A safety scanner stands in two opposite corners of a mobile robot. I need the bracket that holds it to the bulkhead, 600 a year.

The datum is the scanner's vertical axis, at the height where its springs stand. x runs across, y toward the bulkhead, z up:
- The scanner with its plate, 1 kg, stands on three springs at (42, −33), (−33, 42) and (−14, 84). They are 9.6 mm wide. An M5 screw passes down through each and draws the plate toward the bracket; turning it levels the scanner.
- The bulkhead's face is at y = 107, with M6 threads at x = −19 and 55, z = −20.
- At the rear, a suspension arm swings through the bulkhead from x = 13.5 to 28.5, up to z = −15.
- The hood's rounded corner has an inside radius of 48 about the axis.

The scanning plane must hold its level while the robot drives.

Stiffness matters more than strength. A shelf of 4 mm S235, laser-cut and bent, reaches 107 mm to the scanner's axis. Taking only its two tabs' 79 mm of width, 1 kg bends it by about 0.05 mm, which does not disturb the level.

The shelf lies at spring height and turns down into two tabs, 30 mm deep, that meet the bulkhead. They are separate because of the swinging arm: the 32 mm gap leaves 8.5 mm on each side of it. Each tab has one 6.6 mm hole for its M6 screw.

The three M5 threads are tapped straight into the shelf, so each screw adjusts from above with no nut to hold. The outline keeps metal round every spring. The outer corner is rounded at 40 mm to stay inside the hood, and the inner side is cut back where nothing stands. A 36 mm hole lies under the scanner. Zinc plating follows tapping.

The part in OpenSCAD (millimetres):

```openscad
// Scanner bracket, drawn in the robot's coordinates: the brief's datum lies at (-271, -371, 157), its axes the same way.

$fn = 96;
eps = 0.01;

HALF_W = 321;
HALF_L = 421;
CORNER_R = 50;
CORNER_X = HALF_W - CORNER_R;
CORNER_Y = HALF_L - CORNER_R;
SCANNER_Z = 174;
HOOD_R = 40;
LEVEL_POINTS = [[42, -33], [-33, 42], [-14, 84]];  // from the scanner's axis: three sprung screws level it
LEVEL_T = 6;
LEVEL_EDGE = 10;
LEVEL_SPRING = [6.4, 9.6, 11];
PLATE_T = 6;
BULK_Y = 258;
BULK_OUT = BULK_Y + PLATE_T;
BRACKET_TABS = [[-313, -266], [-234, -202]];  // at the rear a caster arm passes between the tabs
BRACKET_LEG = 30;
BRACKET_SCREWS = [[-290, 137], [-216, 137]];
BRACKET_Z = SCANNER_Z - LEVEL_T - LEVEL_SPRING[2];
SHELF_T = 4;
CLEAR_M6 = 6.6;  // clearance hole, ISO 273

LEVEL_SCREWS = [for (p = LEVEL_POINTS) [p[0] - CORNER_X, p[1] - CORNER_Y]];

x0 = BRACKET_TABS[0][0];
x1 = BRACKET_TABS[1][1];
root = -BULK_OUT - 14;
tip = -CORNER_Y - HOOD_R - 2;

function xy(c) = [c[0], c[1]];
function unit(v) = v / norm(v);

// Points of the arc of radius r that rounds corner p between its neighbours a and b.
function corner_arc(a, p, b, r) =
    let (
        to_a = unit(a - p),
        to_b = unit(b - p),
        half = acos(to_a * to_b) / 2,
        centre = p + unit(to_a + to_b) * r / sin(half),
        first = p + to_a * r / tan(half) - centre,
        start = atan2(first[1], first[0]),
        sweep = sign(cross(p - a, b - p)) * (180 - 2 * half),
        n = ceil(abs(sweep) * $fn / 360)
    )
    [for (i = [0:n]) let (angle = start + sweep * i / n) centre + r * [cos(angle), sin(angle)]];

// A polygon of [u, v] or [u, v, radius] corners.
module rounded_outline(corners) {
    n = len(corners);
    polygon([
        for (i = [0:n - 1])
            let (c = corners[i])
            each len(c) == 3
                ? corner_arc(xy(corners[(i + n - 1) % n]), xy(c), xy(corners[(i + 1) % n]), c[2])
                : [c]
    ]);
}

// Section of a sheet bent at one thickness of radius: its heel at the origin, reach along u, leg along v.
module angle_section(t, reach, leg) {
    u = t * sign(reach);
    v = t * sign(leg);
    rounded_outline([[0, 0, 2 * t], [reach, 0], [reach, v], [u, v, t], [u, leg], [0, leg]]);
}

module tabs() {
    for (tab = BRACKET_TABS)
        translate([tab[0], -BULK_OUT, BRACKET_Z])
            rotate([90, 0, 90])
                linear_extrude(height = tab[1] - tab[0])
                    angle_section(SHELF_T, root + BULK_OUT - eps, -BRACKET_LEG);
}

module shelf() {
    translate([0, 0, BRACKET_Z - SHELF_T])
        linear_extrude(height = SHELF_T)
            difference() {
                rounded_outline([
                    [x0, root],
                    [x1, root],
                    [x1, root - 50, 20],
                    [LEVEL_SCREWS[0][0] + LEVEL_EDGE, tip, LEVEL_EDGE],
                    [x0, tip, HOOD_R]
                ]);
                translate([-CORNER_X, -CORNER_Y])
                    circle(d = 36);
                for (p = LEVEL_SCREWS)
                    translate(p)
                        circle(r = 2.5);
            }
}

module bracket() {
    difference() {
        union() {
            tabs();
            shelf();
        }
        for (p = BRACKET_SCREWS)
            translate([p[0], -BULK_OUT + eps, p[1]])
                rotate([90, 0, 0])
                    cylinder(d = CLEAR_M6, h = SHELF_T + 2 * eps);
    }
}

bracket();
```
